- Finger lever that opens a release valve under a lifting head. Pulling its tail up must draw the valve down by 10.3 mm.
- Datum: the pivot; x toward the fingers, y up.
- Pivot: a shoulder screw 10 mm in diameter, with 10 mm between its head and the post.
- Valve: vertical axis at x = −45. The lever works in a groove 7.4 mm high round a 9 mm waist, between collars 22 mm in diameter, at y = 0 when closed. First pull 55 N.
- Safety catch: a sprung pin parallel to the pivot at (18, −21.4). Its 14 mm head must block the lever. Pressed in, only its 8 mm shank stays in the lever's plane.
- Room: a floor 9.7 mm above the pivot; a guard 101 mm ahead and 60 mm below.
- Wet, gritty, gloved hands. 40 needed yearly.

The nose sits 36.5 mm from the pivot, so a swing of 16.4° lowers it by 10.3 mm. It first crosses 0.2 mm of play in the groove, so the valve's full stroke takes 16.7°, which the catch's slot and the floor still allow. The nose's end is 7 mm round, which rolls in the 7.4 mm groove without jamming and stays 0.5 mm off the waist.

The tail is 90 mm long and brings the first pull down to 55 × 36.5 / 90 = 22 N. It droops by 15° at rest, so a full pull ends just short of the floor. That still leaves 31 mm between tail and guard for gloved fingers.

The catch works through a keyhole. Its round end, 14.4 mm, is filled by the pin's head and locks the lever. From there an 8.6 mm slot runs on an arc round the pivot, so the shank lets the lever swing once the head is out.

All of this is a flat outline, so it is laser-cut from 8 mm S235, with 2 mm of play on the screw. Only the pivot hole is drilled. It is zinc-plated against rain.

The model, in CadQuery:

```python
"""Trigger. Its pivot is the origin; lifting the tail pulls the spindle down. The catch's head fills the round end of its keyhole."""

import math
import cadquery as cq

PIVOT_D = 10
TRIGGER_T = 8
TRIGGER_NOSE = 7
TRIGGER_ARM = 36.5
TRIGGER_L = 90
TRIGGER_SWING, TRIGGER_DROOP = 16.4, 15
CATCH_R, CATCH_ANGLE, CATCH_LOBE = 28, -50, 16
CATCH_D = 8
CATCH_HEAD = 14


def polar(r, degrees):
    return r * math.cos(math.radians(degrees)), r * math.sin(math.radians(degrees))


hub = cq.Workplane("XY").circle(9).extrude(TRIGGER_T)
nose = cq.Workplane("XY").center(-TRIGGER_ARM, 0).circle(TRIGGER_NOSE / 2).extrude(TRIGGER_T)
arm = (
    cq.Workplane("XY")
    .polyline([(-TRIGGER_ARM, -2.2), (-TRIGGER_ARM + 6, -2.2), (0, -8), (0, 6), (-TRIGGER_ARM + 14, 2.2), (-TRIGGER_ARM, 2.2)])
    .close()
    .extrude(TRIGGER_T)
)
tail = (
    cq.Workplane("XY")
    .center(TRIGGER_L / 2, 0)
    .slot2D(TRIGGER_L + 12, 12)
    .extrude(TRIGGER_T)
    .rotate((0, 0, 0), (0, 0, 1), -TRIGGER_DROOP)
)
lobe = (
    cq.Workplane("XY")
    .center(CATCH_R / 2, 0)
    .slot2D(CATCH_R + 16, 16)
    .extrude(TRIGGER_T)
    .union(cq.Workplane("XY").center(CATCH_R, 0).circle(CATCH_LOBE).extrude(TRIGGER_T))
    .rotate((0, 0, 0), (0, 0, 1), CATCH_ANGLE - TRIGGER_SWING / 3)
)

# The keyhole: a round end for the catch's head and an arc slot for its shank
head_hole = cq.Workplane("XY").center(*polar(CATCH_R, CATCH_ANGLE)).circle(CATCH_HEAD / 2 + 0.2).extrude(TRIGGER_T)
slot_end = CATCH_ANGLE - TRIGGER_SWING - 1
slot_middle = (CATCH_ANGLE + slot_end) / 2
slot_outer = CATCH_R + (CATCH_D + 0.6) / 2
slot_inner = CATCH_R - (CATCH_D + 0.6) / 2
arc_slot = (
    cq.Workplane("XY")
    .moveTo(*polar(slot_outer, CATCH_ANGLE))
    .threePointArc(polar(slot_outer, slot_middle), polar(slot_outer, slot_end))
    .tangentArcPoint(polar(slot_inner, slot_end), relative=False)
    .threePointArc(polar(slot_inner, slot_middle), polar(slot_inner, CATCH_ANGLE))
    .tangentArcPoint(polar(slot_outer, CATCH_ANGLE), relative=False)
    .close()
    .extrude(TRIGGER_T)
)
pivot_hole = cq.Workplane("XY").circle(PIVOT_D / 2 + 0.15).extrude(TRIGGER_T)

result = (
    hub.union(nose)
    .union(arm)
    .union(tail)
    .union(lobe)
    .cut(head_hole)
    .cut(arc_slot)
    .cut(pivot_hole)
)
```
